- Ties together the upper ends of a lift's guide rods, lead screw and post.
- Datum: the lead screw's axis, at the level of the post's top edge.
- Post: 88 x 10 mm in section, its front face 28 mm behind the axis.
- Guide rods: two of 12 mm, tapped M5 at the end, 42 apart, 33 mm ahead of the axis. Side load 130 N together.
- Lead screw: a 5 mm journal in a ball bearing of 16 x 5 that only steadies it; the thrust is taken elsewhere.
- After a power cut, a 2.5 mm hexagon key comes from above to turn the screw.
- At the top of its travel the carriage pushes up between the rods with 135 N, on a rubber bumper 4 high.
- A cover lies 16.5 mm above the datum.
- Make 150 a year.

All the seats must agree in position, so they go into one block of 6061-T6, milled in two set-ups, 74 x 82 x 10 mm. Ten is what the cover allows: M5 heads add 5 and leave 1.5 mm.

From below, the rods enter seats 4 deep, which place them, and M5 screws through the remaining 6 pull them up. The bearing is pressed into a seat 5 deep. Above it a 12 mm hole goes right through: it leaves a 2 mm shoulder for the outer ring, and lets the key down to the screw.

The carriage's push acts 66 mm ahead of the post's middle: 135 x 66 = 8.9 N m. Beside the two screw holes there, 63 mm of width remain, or 1050 mm³, so the stress is 8.5 MPa. Two M5 screws, 60 apart, hold the plate on the post.

The part in CadQuery (millimetres):

```python
"""Lift crown, in the machine's frame: the brief's datum lies at (60, 130, 420), ahead is -Y and up is +Z."""

import cadquery as cq

CLEARANCE = {2: 2.4, 2.5: 2.9, 3: 3.4, 4: 4.5, 5: 5.5, 6: 6.6, 8: 9}
LEAD_IN = 0.4  # chamfer at the mouth of a seat and on the end of a shaft
TIGHT = 0.01  # interference of the seat of a bearing or dowel


def about(middle, span):
    return middle - span / 2, middle + span / 2


def mid(span):
    return (span[0] + span[1]) / 2


LIFT_X = 60
SCREW_Y = 130
ROD_Y = 97
ROD_D = 12
ROD_XS, ROD_SEAT = about(LIFT_X, 42), 4
UPRIGHT_Y = (158, 168)
UPRIGHT_TOP = 420
CROWN_Z = (UPRIGHT_TOP, 430)
CROWN_Y = (ROD_Y - 11, UPRIGHT_Y[1])
TOP_ROD_SCREWS = [(x, ROD_Y) for x in ROD_XS]
CROWN_SCREWS = [(x, mid(UPRIGHT_Y)) for x in about(LIFT_X, 60)]

crown = (
    cq.Workplane("XY", origin=(0, 0, CROWN_Z[0]))
    .moveTo(LIFT_X, mid(CROWN_Y))
    .rect(74, CROWN_Y[1] - CROWN_Y[0])
    .extrude(CROWN_Z[1] - CROWN_Z[0])
    .edges("|Z")
    .fillet(5)
)

# seats in the underside, with their lead-ins
crown = (
    crown.pushPoints(TOP_ROD_SCREWS)
    .circle(ROD_D / 2)
    .cutBlind(ROD_SEAT)
    .pushPoints([(LIFT_X, SCREW_Y)])
    .circle((16 - TIGHT) / 2)  # bearing 625
    .cutBlind(5)
    .faces("<Z")
    .edges()
    .filter(lambda e: e.IsClosed())
    .chamfer(LEAD_IN)
)

# through holes, from the top
crown = (
    crown.faces(">Z")
    .workplane(origin=(0, 0, CROWN_Z[1]))
    .pushPoints([(LIFT_X, SCREW_Y)])
    .hole(12)
    .pushPoints(TOP_ROD_SCREWS + CROWN_SCREWS)
    .hole(CLEARANCE[5])
)

result = crown
```
